Where cooling water enters a vacuum pump, a hose with a G1/8 male end comes in square to the body's wall, which is 228 mm across, and the water has to turn 90° into a copper tube 10 mm outside and 8 mm inside that runs along the wall with its centre 8 mm off it. A flange 300 mm across overhangs the place with its underside 23 mm above the tube's centre, and the connection should stay under its rim, so no more than 36 mm from the wall. It must carry 4 bar and the twist of a spanner, and be fixed to both the stainless wall and the tube; 300 a year.

A turned block with a cross hole makes the tight corner that a bent tube cannot. C360 brass machines freely and takes silver braze. The part is a plain 18 mm cylinder, 28 mm long, so it ends 8 mm inside the flange's rim and clears its underside by 14 mm.

The outer end is tapped G1/8 for 9 mm, with about 4 mm of wall round the thread. The bore goes on at 8.8 mm and stops 5 mm short of the wall end, apart from the drill's point.

A 10.2 mm hole, centred 8 mm from the wall end, enters from the side and breaks into the bore. It is drilled 7 mm deep; the tube goes in 5 mm, which leaves its mouth open. The flat end meets the curved wall with a gap of at most 0.4 mm, which the braze fills.

The model, in CadQuery:

```python
"""Water elbow."""

import cadquery as cq

GAP = 0.1  # a side, where pieces are welded or brazed
EDGE = 0.5  # chamfer of turned edges
PIPE_D = 10
SOCKET_D = 18
ELBOW_L = 28
ELBOW_SIDE = 8
ELBOW_FLOOR = 5
ELBOW_DRILLED = 7
G18_D = 9.73
G18_DRILL = 8.8
G18_L = 9

body = cq.Workplane("XY").circle(SOCKET_D / 2).extrude(ELBOW_L).edges("%CIRCLE").chamfer(EDGE)

bore = (
    cq.Workplane("XZ")
    .polyline(
        [
            (0, ELBOW_FLOOR - 0.18 * G18_DRILL),
            (G18_DRILL / 2, ELBOW_FLOOR),
            (G18_DRILL / 2, ELBOW_L - G18_L),
            (G18_D / 2, ELBOW_L - G18_L),
            (G18_D / 2, ELBOW_L),
            (0, ELBOW_L),
        ]
    )
    .close()
    .revolve(360, (0, 0, 0), (0, 1, 0))
)

side_end = SOCKET_D / 2 - ELBOW_DRILLED
side_hole = (
    cq.Workplane("XY", origin=(0, 0, ELBOW_SIDE))
    .polyline(
        [
            (side_end - 0.3 * PIPE_D, 0),
            (side_end, PIPE_D / 2 + GAP),
            (SOCKET_D / 2, PIPE_D / 2 + GAP),
            (SOCKET_D / 2, 0),
        ]
    )
    .close()
    .revolve(360, (0, 0, 0), (1, 0, 0))
)

result = body.cut(bore).cut(side_hole)
```
